Each side of our quadcopter has one straight member that joins two arms and carries a rotor at each end. Please design it; one piece must serve left and right.

Positions along it, from its middle: rotor axes at -355 and +355 mm, arms at -99 and +45. The clamps and the rotor pods are both bored for 22 mm round. Each clamp has five M2.5 screws: the one on the outer side takes 0.15 N m, the other four 0.3 N m, and no more. The pods slide over the ends, and their sockets stop 8 mm short of the rotor axes. A 2 mm pin, 14 mm inboard of each rotor axis, enters from straight below and sets the pod upright.

Motor wires come out of each arm through a bush with an 11.5 mm spigot, and run on inside to the pods. The arms meet this member from the body side, sloping 9.5 degrees down toward it.

Each rotor lifts up to 23 N. Weight counts. 120 a year, used outdoors.

The longest overhang is from the rear arm to its rotor, 310 mm, so the worst moment is 23 × 310 = 7.1 N m. A 22 mm tube with a 0.5 mm wall has a section modulus of 178 mm³ and sees 40 MPa. In 7075-T6 that is a small part of its strength. It weighs 66 g; a 1 mm wall would nearly double that. So thin a wall dents if the clamps are overtightened, so their torque limits must be kept.

Carbon would be lighter still, but the wires need a 12 mm hole at each arm, more than half the tube's width. I prefer those in metal. They face the arms, near the neutral axis for lift, so they take only about 5 % of the stiffness there and raise the nominal stress to 42 MPa.

The tube is sawn to 694 mm, so it ends where the pods' sockets stop. The pin holes are 2.05 mm, 99.5 degrees round from the wire holes because of the arms' slope. Each end has one on both sides: whichever way the tube is fitted, one of them points down. All holes are drilled in one jig.

CAD program (build123d, mm):

```python
"""Boom. Along y; the wire holes face -x, along the sloping arms, so z leans 9.5 degrees from vertical."""

import math
from build123d import *

ROTOR_Y = 355
MID_Y = -27  # midway between the two arms
ARM_Y, ARM_SLOPE = 72, 9.5
TUBE_D = 22
BOOM_WALL = 0.5
BOOM_END, BOOM_HOLE = 8, 12  # from the rotor's axis; wire hole at each arm
BOOM_L = 2 * (ROTOR_Y - BOOM_END)
COS, SIN = math.cos(math.radians(ARM_SLOPE)), math.sin(math.radians(ARM_SLOPE))
POD_PIN_Y = 14
POD_PIN_HOLE = 2.05
UP = (Align.CENTER, Align.CENTER, Align.MIN)
CUT = Mode.SUBTRACT
SIDES = (1, -1)


def place(at, z=(0, 0, 1), x=None):
    return Location(Plane(at, x_dir=x, z_dir=z))


BOOM_PINS = [place((0, end * (ROTOR_Y - POD_PIN_Y), 0), (SIN, 0, s * COS)) for end in SIDES for s in SIDES]  # one of each pair points down, on the left or on the right

with BuildPart() as boom:
    with BuildSketch(Plane.XZ):
        Circle(TUBE_D / 2)
        Circle(TUBE_D / 2 - BOOM_WALL, mode=CUT)
    extrude(amount=BOOM_L / 2, both=True)
    with Locations(*[place((0, MID_Y + s * ARM_Y, 0), (-1, 0, 0)) for s in SIDES]):
        Cylinder(BOOM_HOLE / 2, TUBE_D, align=UP, mode=CUT)
    with Locations(*BOOM_PINS):
        Cylinder(POD_PIN_HOLE / 2, TUBE_D, align=UP, mode=CUT)

result = boom.part
```
